In the elbow of a hand-guided lifting arm, this part turns with the outer link. A parking brake grips it, and it carries the stop that ends the swing. Angles are from the outer link's direction.

- Seat: a spindle flange of 112 mm with six M8 threads on a 92 mm circle, the first at 0 degrees. The spindle's neck, 65 mm, rises through the part from a 0.8 mm root radius.
- Brake: a 32 mm pad presses down with 2900 N, 119 mm from the axis, friction 0.45, anywhere on the circle.
- Stop: a post with a 24 mm spigot, 180 mm from the axis at 0 degrees, to be welded in. It takes 1.9 kN sideways.
- Screw heads must not stand above the top face.
- Dry track, in a dusty shop.
- One per arm, 150 arms a year.

The pad reaches from 103 to 135 mm, so a disc of 275 mm gives it a full track with 2.5 mm to spare. It presses from one side only, 63 mm outside the flange's edge. That bends the disc with 183 N m. The flange holds it over no more than its own 112 mm of width, where 8 mm plate sees some 150 MPa on average. At the flange's edge nearest the pad it is about half as much again, some 230 MPa, and the track gives way by about 0.25 mm. S355 yields at 355 MPa and takes that.

Laser cutting makes the outline, with an ear for the post. The ear is rounded at 22 mm about a 24.2 mm hole, which leaves 10 mm of metal, and 20 mm fillets lead into the rim. The post goes through and is welded below, away from the track.

The bore is 66.6 mm, so that it clears the neck's root radius and the disc lies flat. Six countersunk M8 holes keep the heads flush. The rim stays unpainted, because paint would spoil the friction.

CAD program (build123d, mm):

```python
"""Elbow disc."""

import math
from collections import namedtuple
from build123d import *

CLEAR = {3: 3.4, 4: 4.5, 5: 5.5, 6: 6.6, 8: 9, 10: 11, 12: 13.5}  # ISO 273 medium
SUNK = 2.24  # ISO 10642 head, in thread diameters


def sin(degrees):
    return math.sin(math.radians(degrees))


def cos(degrees):
    return math.cos(math.radians(degrees))


def polar(radius, angle):
    return (radius * cos(angle), radius * sin(angle))


def circle_of(diameter, count, start=0):
    return [polar(diameter / 2, start + 360 * k / count) for k in range(count)]


SHOULDER_SWING = 155  # degrees each way
ELBOW_SWING = 150
Taper = namedtuple("Taper", "seat cup width cup_width")
Pivot = namedtuple("Pivot", "lower upper neck way housing nut disc nipple")
ELBOW = Pivot(lower=Taper(55, 90, 23, 17.5), upper=Taper(50, 80, 20, 15.5), neck=65, way=32, housing=110, nut=80, disc=275, nipple=90)
DISC_T = 8
ELBOW_DISC_BORE = 66.6
ELBOW_DISC_SCREWS = circle_of(92, 6)
BUFFER_D = 50
STOP_SPIGOT, EAR_R, EAR_FLANK, EAR_FILLET = (24, DISC_T + 4), 22, 25, 20  # the post goes through the ear, and is welded below
STOP_HOLE = STOP_SPIGOT[0] + 0.2
LUG_W = 130
SHOULDER_STOP_R, ELBOW_STOP_R = ((LUG_W + BUFFER_D) / 2 / sin(swing) for swing in (SHOULDER_SWING, ELBOW_SWING))
ELBOW_STOP = (ELBOW_STOP_R, 0)


def faces_at(plane, points):
    """Places on a face, looking out of it."""
    return Locations(*[plane.location * Pos(*p) for p in points])


def countersink(d, deep):
    CounterSinkHole(CLEAR[d] / 2, SUNK * d / 2, deep, 90)


pivot = ELBOW
hole = ELBOW_DISC_BORE
screws = ELBOW_DISC_SCREWS
size = 8
stop = ELBOW_STOP
windows = ()

radius, angle = stop
apex, root = radius + EAR_R / sin(EAR_FLANK), pivot.disc / 3
half = (apex - root) * math.tan(math.radians(EAR_FLANK))
with BuildPart() as disc:
    with BuildSketch() as outline:
        Circle(pivot.disc / 2)
        Polygon((root, -half), (apex, 0), (root, half), align=None, rotation=angle)
        tip = (*polar(apex, angle), 0)
        fillet(outline.vertices().sort_by_distance(tip)[1:3], EAR_FILLET)
        fillet(outline.vertices().sort_by_distance(tip)[0], EAR_R)
        for d, points in ((hole, [(0, 0)]), (STOP_HOLE, [polar(*stop)]), *windows):
            with Locations(*points):
                Circle(d / 2, mode=Mode.SUBTRACT)
    extrude(amount=DISC_T)
    with faces_at(Plane.XY.offset(DISC_T), screws):
        countersink(size, DISC_T)

result = disc.part
```
